On top of a table tennis robot, a small gear motor turns a gear that sweeps the head. This part carries the motor and closes the gear in. Datum: gear axis at (0, 0), housing roof at z = 0, y toward the rear.

- Gear: 43 mm across, top at z = 7.5, hub 9.6 mm across up to z = 8.9. It must be kept down with little play.
- Axle: loose-ended 4 mm pin up to z = 14, to be supported and kept in.
- Motor: above, shaft down at (-22.7, -12.6). Boss 4 mm, two M1.6 threads 9 mm apart along x, shaft 10 mm long; its pinion ends at z = 7.8.
- Two housing posts end at z = 9.7, at (±24.8, 0), for 2.2 mm screws that also hold a cap.
- The cap covers y = -24 to 8. Its rear wall has an opening 59.8 mm wide and 11.9 mm high.
- Behind it, a roof shelf 64 mm wide runs to y = 25 and must be covered; the gear should stay visible there.
- Motor lead: down at (25.5, -16).
- Stall torque at the motor: 0.1 N m.
- 15,000 a year.

One piece has to set the motor's distance from the gear, hold the axle and show the mechanism, so I mould it in clear polycarbonate.

A deck 2 mm thick lies on the posts, from z = 9.7 to 11.7, and passes the cap's opening with 0.2 mm above it. Behind the cap it grows into a box with 1.7 mm walls that stands on the shelf.

The motor sits on the deck. A 4.2 mm hole centres its boss, and the two screws sit in 0.5 mm recesses from below, so their heads stay further from the gear. At stall they take 0.1 N m / 9 mm = 11 N each.

The axle ends in a blind boss, which captures it. Under the boss a collar, 6 mm across and 0.6 mm high, faces the hub with 0.2 mm of play; a narrow ring rubs less than the whole deck would. A slot open to the side lets the lead be laid in after the motor is fitted. The ends of the box's skirt lean 3°, where the mould's halves shut.

The part in CadQuery (millimetres):

```python
"""Swing gear cover. Clear deck that carries the swing motor and shows behind the cap.

The brief's datum lies at (0, 42, 301.3) here: the gear's axis at x = 0, y = 42, the housing's roof at z = 301.3.
"""

from math import cos, radians, sin, tan
import cadquery as cq

DRAFT, SHUT_OFF = 0.6, 3  # of walls; of open ends and windows, where a mould's halves meet


def slope(depth, angle=DRAFT):
    return depth * tan(radians(angle))


def polar(r, angle, centre=(0, 0)):
    return centre[0] + r * cos(radians(angle)), centre[1] + r * sin(radians(angle))


def both(*spots):
    """The spots and their mirror images across the middle."""
    return [(s * u, v) for u, v in spots for s in (1, -1)]


SMALL_COVE = 1
CLEAR = {2.2: 2.5, 2.9: 3.2, 3.5: 3.9}
MODULE = 0.7
PINION = 14
COLLAR_H = 0.6
COLLAR_WALL = 1
HEAD_WALL = 2.2
SWING_PIN = 4
ROOF_Z = 301.3
CAP_Y0 = 18
CAP_Y1 = 50
CAP_SCREW = (24.8, 42)
SHELF_X, SHELF_Y, DECK_X, DECK_Z, DECK_T = 32, 67, 29.5, 311, 2
SWING_GEAR = (0, 42)
SWING_TEETH = 60
SWING_LEAD = (25.5, 26)
SWING_MOTOR = polar(MODULE * (SWING_TEETH + PINION) / 2, 209, SWING_GEAR)
SWING_MOTOR_SCREWS = [(SWING_MOTOR[0] + s * 4.5, SWING_MOTOR[1]) for s in (1, -1)]
FACE_Y = -16
PANEL_X = 170


def level(z):
    """Sketch plane (x, y) at a height; depth runs up."""
    return cq.Workplane("XY", origin=(0, 0, z))


def block(z, half_x, y0, y1, r, depth, draft=0):
    """A block with rounded corners; with draft it narrows on its way up."""
    face = cq.Sketch().rect(2 * half_x, y1 - y0).vertices().fillet(r)
    return cq.Workplane("XY", origin=(0, (y0 + y1) / 2, z)).placeSketch(face).extrude(depth, taper=draft)


def turned(*profile):
    """A solid turned about the gear's axis from points (radius, z)."""
    return (
        cq.Workplane("XZ", origin=(*SWING_GEAR, 0))
        .polyline(profile)
        .close()
        .revolve(360, (0, 0, 0), (0, 1, 0))
    )


top, step = DECK_Z + DECK_T, CAP_Y1 + 0.3

# The room before the gear cover's skirt, whose ends lean.
end = CAP_Y1 + 1
under_deck = (
    cq.Workplane("YZ")
    .polyline([(end, DECK_Z), (FACE_Y, DECK_Z), (FACE_Y, ROOF_Z), (end + slope(DECK_Z - ROOF_Z, SHUT_OFF), ROOF_Z)])
    .close()
    .extrude(PANEL_X, both=True)
)

room = (
    block(ROOF_Z, SHELF_X - 1.7, step - 3, SHELF_Y - 1.7, 1.5, DECK_Z - ROOF_Z, DRAFT)
    .faces(">Z")
    .edges()
    .fillet(SMALL_COVE)
)

collar_r, boss_r, boss_h = SWING_PIN / 2 + COLLAR_WALL, 7.6 / 2, 4.4
hub = turned(
    (0, DECK_Z - COLLAR_H),
    (collar_r - slope(COLLAR_H), DECK_Z - COLLAR_H),
    (collar_r, DECK_Z),
    (collar_r, top),
    (boss_r, top),
    (boss_r - slope(boss_h), top + boss_h),
    (0, top + boss_h),
)

# blind, so the axle is captive
pin_r, pin_z, lead = (SWING_PIN + 0.1) / 2, DECK_Z - COLLAR_H, 0.3
pin_top = top + 2.6
pin_hole = turned(
    (0, pin_z),
    (pin_r + lead, pin_z),
    (pin_r, pin_z + lead),
    (pin_r, pin_top),
    (0, pin_top),
)

cover = (
    block(ROOF_Z, SHELF_X, step, SHELF_Y, 3, top - ROOF_Z, DRAFT)
    .cut(room)
    .cut(under_deck)
    .union(block(DECK_Z, DECK_X, CAP_Y0 + HEAD_WALL + 0.5, step + 3, 2, DECK_T))
    .union(hub)
    .cut(pin_hole)
    .cut(level(DECK_Z).pushPoints([SWING_MOTOR]).circle(4.2 / 2).extrude(DECK_T))  # N20 face: boss 4, two M1.6 at 9
    .cut(level(DECK_Z).pushPoints(SWING_MOTOR_SCREWS).circle(1.8 / 2).extrude(DECK_T))
    .cut(level(DECK_Z).pushPoints(SWING_MOTOR_SCREWS).circle(3.6 / 2).extrude(0.5))
    .cut(level(DECK_Z).pushPoints(both(CAP_SCREW)).circle(CLEAR[2.2] / 2).extrude(DECK_T))
    .cut(
        level(DECK_Z)
        .center((SWING_LEAD[0] + SHELF_X) / 2, SWING_LEAD[1])
        .slot2D(SHELF_X - SWING_LEAD[0] + 5, 5)
        .extrude(DECK_T)
    )
)

result = cover
```
